- First gear of a servo's reduction, on the motor's shaft.
- Shaft: 1.5 mm thick, with a flat that leaves 1.3 mm, over its last 2.4 mm. The flat starts at z 0.
- It drives a wheel of 51 teeth, module 0.3, shift -0.45, at 9 mm centres, between z 1.0 and 2.0. The ratio is 51:9.
- Around it is a fixed bore of 4 mm, closed at z 2.9.
- 27 mN m at stall, so 20 N at the teeth; 23,200 rpm unloaded.
- The motor must not be loaded by a hard press on its shaft.
- Greased, inside a sealed case. Quantity: 1,500 a year.

Nine teeth of module 0.3 have a root circle of 2.22 mm, even when shifted out by 0.45 module. Round a 1.5 mm shaft that leaves about 0.35 mm of wall, which a tight press could split, and pressing would load the motor as well.

So the hole copies the shaft's section with 0.02 mm of play. The flat carries the torque, and retaining compound in the gap keeps the pinion from creeping off. It is 2.4 mm long to use the whole flat, though the wheel needs only 1 mm of it.

The tips are cut to 3.45 mm, which clears the 4 mm bore by 0.27 mm. It meets the most tooth contacts of any gear here, so it is 16MnCr5: parted from bar, broached, hobbed true to that hole and case-hardened.

The part in build123d (millimetres):

```python
"""Motor pinion."""

import math
from collections import namedtuple
from build123d import *

THINNING = 0.01  # each tooth is this much thinner, for backlash
Gear = namedtuple("Gear", "module teeth shift tip_d thinning", defaults=[THINNING])
MOTOR_PINION = Gear(0.3, 9, 0.45, 3.45)
PRESSURE_ANGLE = 20
PRESS = 0.02  # interference of a wheel on its pinion's stub; this pinion has no stub
MOTOR_SHAFT_D = 1.5
MOTOR_FLAT = 1.3
MOTOR_PINION_L, BOND_GAP = 2.4, 0.02  # the pinion is keyed by the shaft's flat and kept on by retaining compound


def polar(radius, degrees, y=0):
    return radius * math.cos(math.radians(degrees)), y + radius * math.sin(math.radians(degrees))


def level(z):
    return Plane.XY.offset(z)


def root_d(gear):
    return gear.module * (gear.teeth - 2.5 + 2 * gear.shift)


def flank(gear, inner_d, outer_d):
    """Radius and half the tooth's angle at the foot, the middle and the end of the involute."""
    pressure = math.radians(PRESSURE_ANGLE)
    base_r = gear.module * gear.teeth / 2 * math.cos(pressure)
    involute = lambda a: math.tan(a) - a
    at_base = (math.pi / 2 + 2 * gear.shift * math.tan(pressure) - gear.thinning / gear.module) / gear.teeth + involute(pressure)
    return [(r, math.degrees(at_base - involute(math.acos(min(1, base_r / r)))))
            for r in (inner_d / 2, (inner_d + outer_d) / 4, outer_d / 2)]


def all_round(tooth, count):
    return Face(Wire([edge.rotate(Axis.Z, k * 360 / count) for k in range(count) for edge in tooth.edges()]))


def toothed(gear, z=0, stub=None):
    """Involute teeth with round roots, the first one on +x. With a stub: the hole that takes its turned-down teeth, tight on their tips."""
    foot_d, outer_d = (stub.pilot_d, stub.d - PRESS) if stub else (root_d(gear) + gear.module, gear.tip_d)
    side, pitch = flank(gear, foot_d, outer_d), 360 / gear.teeth
    (foot_r, foot), (_, tip) = side[0], side[-1]
    with BuildLine() as tooth:
        for hand in (-1, 1):
            ThreePointArc(*[polar(r, hand * half) for r, half in side])
        CenterArc((0, 0), outer_d / 2, -tip, 2 * tip)
        ThreePointArc(polar(foot_r, foot), polar(foot_r if stub else root_d(gear) / 2, pitch / 2), polar(foot_r, pitch - foot))
    with BuildSketch(level(z)) as outline:
        add(all_round(tooth, gear.teeth))
    return outline.sketch


def flatted(z=0, play=0):
    """The section of the motor shaft's end, its flat toward +x."""
    with BuildSketch(level(z)) as outline:
        Circle((MOTOR_SHAFT_D + play) / 2)
        with Locations((MOTOR_FLAT - MOTOR_SHAFT_D / 2 + play / 2, 0)):
            Rectangle(MOTOR_SHAFT_D, MOTOR_SHAFT_D, align=(Align.MIN, Align.CENTER), mode=Mode.SUBTRACT)
    return outline.sketch


with BuildPart() as pinion:
    extrude(toothed(MOTOR_PINION), MOTOR_PINION_L)
    extrude(flatted(play=BOND_GAP), MOTOR_PINION_L, mode=Mode.SUBTRACT)

result = pinion.part
```
